A gas grill's cabinet holds a propane cylinder, which the owner changes by hand through the front door. This part keeps the cylinder in place while the grill is rolled over paving.

- Datum: the cylinder's axis on the cabinet floor, 1 mm stainless sheet. The door is at the front.
- The cylinder weighs 17 kg full. Its round steel foot is 200 mm across; its plain band runs from 10 to 30 mm above the floor.
- Two bought M6 x 30 wing screws press on that band. They must be reached from the front, without tools.
- The cylinder may be lifted 50 mm at most to get it in.
- Gas that leaks must still reach a 150 mm hole in the floor, centred on the axis.
- Damp outdoor air.
- 2,000 a year.

The foot has to drop in easily and then sit without play. A hoop does both. Its bore is 204 mm, 2 mm clear all round, and it stands 30 mm high, well inside the 50 mm lift. It is open in the middle, so the floor's drain hole stays free. Propane is heavier than air, though, and behind a hoop closed at the floor a leak would lie up to 30 mm deep before it spilled over the edge. So the hoop has three notches in its lower edge, 40 mm wide and 10 mm high, at 30°, 150° and 270°. The cylinder's foot rings the drain hole as well, so it stands on three 5 mm pads between the notches, at 90°, 210° and 330°, and the gas passes beneath it. The pads reach in from the hoop to 80 mm from the axis, which leaves them 5 mm clear of the drain hole.

The wing screws sit at 210° and 330°, both towards the door. Equal forces from these two add up to a push straight back, so the foot is held at three points 120° apart: two screws and the rear of the hoop. They lie 19 mm up, on the foot's plain band: the pads raise that to between 15 and 35 mm above the floor, and the 6 mm screws take up 16 to 22 mm.

I bend the hoop from 4 x 30 mm 304 strip, close it with a weld, cut the notches and weld it to the floor. The pads are 20 mm wide, of 5 mm 304, and are welded to hoop and floor along their sides only, with beads that stay below their tops, so that the foot stands on the pads alone. At 4 mm the wall gives an M6 thread four full turns, so no nuts are needed. 304 stands the damp without paint, which the screws and the foot would scrape off.

CAD program (FreeCAD, mm):

```python
"""Cylinder ring."""

import FreeCAD as App
import Part
from FreeCAD import Vector

RING_R = 104
RING = (4, 30)
CLAMP_ANGLES = (210, 330)
CLAMP_Z = 19
NOTCH_ANGLES = (30, 150, 270)
NOTCH = (40, 10)  # leaked gas flows in along the floor
PAD_ANGLES = (90, 210, 330)
PAD = (20, 5)  # the foot stands on these, and the gas passes beneath it
PAD_R = 80  # the pads end here, clear of the drain hole

result = Part.makeCylinder(RING_R + RING[0] / 2, RING[1]).cut(
    Part.makeCylinder(RING_R - RING[0] / 2, RING[1])
)

clamp_hole = Part.makeCylinder(
    6 / 2, RING_R + RING[0], Vector(0, 0, CLAMP_Z), Vector(1, 0, 0)
)
for angle in CLAMP_ANGLES:
    result = result.cut(clamp_hole.rotated(Vector(0, 0, 0), Vector(0, 0, 1), angle))

notch = Part.makeBox(
    3 * RING[0],
    NOTCH[0],
    NOTCH[1],
    Vector(RING_R - 3 * RING[0] / 2, -NOTCH[0] / 2, 0),
)
for angle in NOTCH_ANGLES:
    result = result.cut(notch.rotated(Vector(0, 0, 0), Vector(0, 0, 1), angle))

pad = Part.makeBox(  # drawn into the hoop's wall, to which it is welded
    RING_R - PAD_R, PAD[0], PAD[1], Vector(PAD_R, -PAD[0] / 2, 0)
)
for angle in PAD_ANGLES:
    result = result.fuse(pad.rotated(Vector(0, 0, 0), Vector(0, 0, 1), angle))

result = result.removeSplitter()
Part.show(result)
```
